This plate ties a robot arm to a concrete floor and lets it return to the same place after removal. Datum: plate centre and top of the finished foot seat.

- Robot foot: flat ring, 795 mm inside and 956 mm outside, cut off straight 412 mm from the centre at 180°.
- Six M20 bolts on an 860 mm circle, 7.5° either side of 0°, 120° and 240°; they reach 20 mm below the foot.
- Two 16 mm locating pins on the same circle, at 120° and 240°.
- The foot's 0° lies 4° clockwise of the cell's front line.
- Crash loads: 26 kNm tilting, 28 kNm twisting about the vertical.
- The concrete allows 15 kN of pull at each anchor.
- Floor area 1.6 x 1.6 m, square to the front line; the floor may be uneven.
- 1,000 a year.

The plate must give the bolts thread and spread 26 kNm over the floor. S235, 25 mm thick, is flame-cut to an octagon 1,420 mm across flats. Eight 22 mm holes for M20 anchors sit in its corners on a 1,360 mm circle, so the worst pull is 2 x 26 / (8 x 0.68) = 9.6 kN.

Of the top, only a 980 mm seat is milled, 3 mm deep. The 22 mm left under it takes the full 20 mm of bolt thread, and the pin holes are reamed there. A 600 mm hole in the middle, well inside the foot's ring, saves 55 kg. Four tapped M20 holes take levelling screws. Raised on them, the plate touches the floor at four points only and spreads nothing, so the gap under it must be filled with non-shrink grout, and the screws backed off once that has set, before the anchors are tightened and the robot is put on. The bolt and pin holes go right through, so they are taped shut from below before the plate is laid, and the levelling screws are greased; otherwise the grout sets in the holes and holds the screws. The upper outer edge has a 1 mm chamfer for hands.

The model, in CadQuery:

```python
"""Floor plate. z counts from its underside, so the finished foot seat lies at z 22; x runs along the cell's front line."""

import math
import cadquery as cq

TORCH_BREAK = 1


def polar(r, angle):
    return r * math.cos(math.radians(angle)), r * math.sin(math.radians(angle))


def at_angles(d, angles, turn=0):
    return [polar(d / 2, a + turn) for a in angles]


def ring(d, count):
    """Places on a pitch circle, half a pitch off its x axis."""
    return at_angles(d, [(k + 0.5) * 360 / count for k in range(count)])


def both(v):
    return -v, v


POSE = {"A1": 80, "A2": -90, "A3": 133, "A4": 90, "A5": 90, "A6": 45}  # as the controller reads them
PLATE_FLATS, PLATE_T, PLATE_HOLE, PLATE_TURN = 1420, 25, 600, -6
MOUNT = 22  # the mounting face above the plate's underside
BASE_TURN = POSE["A1"] - 90  # the way the foot's 0° points; less PLATE_TURN, it lies 4° clockwise on the plate
FOOT_CIRCLE, FOOT_ANGLES, PIN_ANGLES = 860, [a + s for a in (0, 120, 240) for s in both(7.5)], (120, 240)
PLATE_SEAT = 980
PLATE_HOLES = {
    "anchors": (ring(1360, 8), 22),
    "levelling": (at_angles(1300, (-107, -74, 73, 106)), 20),
    "foot": (at_angles(FOOT_CIRCLE, FOOT_ANGLES, BASE_TURN - PLATE_TURN), 20),
    "pins": (at_angles(FOOT_CIRCLE, PIN_ANGLES, BASE_TURN - PLATE_TURN), 16),
}

plate = (
    cq.Workplane("XY")
    .polyline(ring(PLATE_FLATS / math.cos(math.radians(22.5)), 8))
    .close()
    .extrude(PLATE_T)
    .edges("|Z")
    .fillet(20)
    .faces(">Z")
    .edges()
    .chamfer(TORCH_BREAK)
)
plate = plate.cut(cq.Workplane("XY").circle(PLATE_HOLE / 2).extrude(PLATE_T))
plate = plate.cut(cq.Workplane("XY", origin=(0, 0, MOUNT)).circle(PLATE_SEAT / 2).extrude(PLATE_T - MOUNT))

for places, d in PLATE_HOLES.values():
    plate = plate.cut(cq.Workplane("XY").pushPoints(places).circle(d / 2).extrude(PLATE_T))

result = plate
```
